We need the outer skin of the control console on the front of a paper drill: floor, front, sloping desk and top. 120 a year, for a dusty print shop.

Datum: middle of the console's lower rear edge; x right, y rear, z up.
- The side walls' inner faces are at x = ±363.5. A back panel closes the rear at y = 0.
- The top is level with the worktable at z = 460.
- Drives and wiring inside reach y = -226. Stay behind y = -270.
- The front door is 698 x 343, centred at z = 188.5, with 2 mm free all round.
- The desk carries a flat label plate, 722 x 213. Up the slope from the desk's front edge (s), its screws are at x = -350, 0, 350 and s = 15, 209.
- Four 22 mm controls sit at s = 110, x = -258, -198, -138, -78. Six 12 mm buttons sit at (-6,142), (-6,80), (-31,111), (19,111), (69,142), (69,80).
- The screen, 0.56 kg, needs a 192 x 138 cut-out at (208,114).

Four faces in a row suit one sheet with three bends, so no seam crosses the desk or front. DC01 steel, 1.5 mm, is laser-cut with every opening in the flat and then bent to an inside radius of 1.5. The blank is roughly 0.9 x 0.73 m.

The front stands at y = -245, which leaves about 17 mm between its inner face and the wiring. The desk falls 80 mm at 21 degrees. That gives a slope 223 mm long, so the 213 mm label plate lies flat between the bends, and the front stays 380 mm high.

The door opening is 702 x 347. It leaves strips of 12.5 mm at the sides, 15 below and 18 above. They are narrow, but the side walls are welded along the outer edges and stiffen the side strips, and the bends to the floor and the desk stiffen the long ones below and above.

The six label holes are 5.4 mm, for pressed-in M4 nuts, because 1.5 mm sheet is too thin for a useful thread. The controls get 22.4 and 12.2 mm holes.

The model, in OpenSCAD:

```openscad
// Console wrapper.

$fn = 96;
eps = 0.01;

shell_t = 1.5;
frame_w = 730;
table_z = 800;
door_gap = 2;
clinch_hole = 5.4;
console_d = 245;
console_z0 = 340;
desk_z0 = 720;
desk_angle = 21;
desk_y1 = -console_d + (table_z - desk_z0) / tan(desk_angle);
console_door_w = 698;
console_door_z0 = 357;
console_door_z1 = 700;
legend_screws = [for (x = row(3, 350), s = [15, 209]) [x, s]];
button_hole = 22.4;
jog_hole = 12.2;
button_s = 110;
button_xs = [for (x = row(4, 60)) -168 + x];  // stop, selector, green, red
jog_buttons = [[-6, 142], [-6, 80], [-31, 111], [19, 111], [69, 142], [69, 80]];
screen_at = [208, 114];
screen_cut = [192, 138];

function row(count, step) = [for (k = [0 : count - 1]) (k - (count - 1) / 2) * step];

module oblong(size, radius) {
    offset(r = radius)
        square([size[0] - 2 * radius, size[1] - 2 * radius], center = true);
}

// The section of a sheet whose outer face follows the points, bent with an inner radius of t.
module folded(points, t) {
    difference() {
        offset(r = 2 * t) offset(delta = -2 * t) polygon(points);
        offset(r = t) offset(delta = -2 * t) polygon(points);
    }
}

// The profile runs past the open rear, which is trimmed at y = 0.
rear_run = 10;
console_h = table_z - console_z0;
console_profile = [
    [rear_run, console_h],
    [desk_y1, console_h],
    [-console_d, desk_z0 - console_z0],
    [-console_d, 0],
    [rear_run, 0]
];
inside_w = frame_w - 2 * shell_t;
opening = [console_door_w + 2 * door_gap, console_door_z1 - console_door_z0 + 2 * door_gap];

module console_section() {
    difference() {
        folded(console_profile, shell_t);
        translate([0, -1]) square([2 * rear_run, console_h + 2]);
    }
}

module desk_cuts(screw_hole) {
    for (x = button_xs) translate([x, button_s]) circle(d = button_hole);
    for (p = jog_buttons) translate(p) circle(d = jog_hole);
    for (p = legend_screws) translate(p) circle(d = screw_hole);
    translate(screen_at) oblong(screen_cut, 1);
}

// Cuts through a sheet whose outer face lies on z = 0.
module through_sheet() {
    translate([0, 0, -shell_t - eps])
        linear_extrude(height = shell_t + 2 * eps) children();
}

difference() {
    rotate([90, 0, 90])
        linear_extrude(height = inside_w, center = true) console_section();

    translate([0, -console_d, desk_z0 - console_z0])
        rotate([desk_angle, 0, 0])
            through_sheet() desk_cuts(clinch_hole);

    translate([0, -console_d, (console_door_z0 + console_door_z1) / 2 - console_z0])
        rotate([90, 0, 0])
            through_sheet() oblong(opening, 1);
}
```
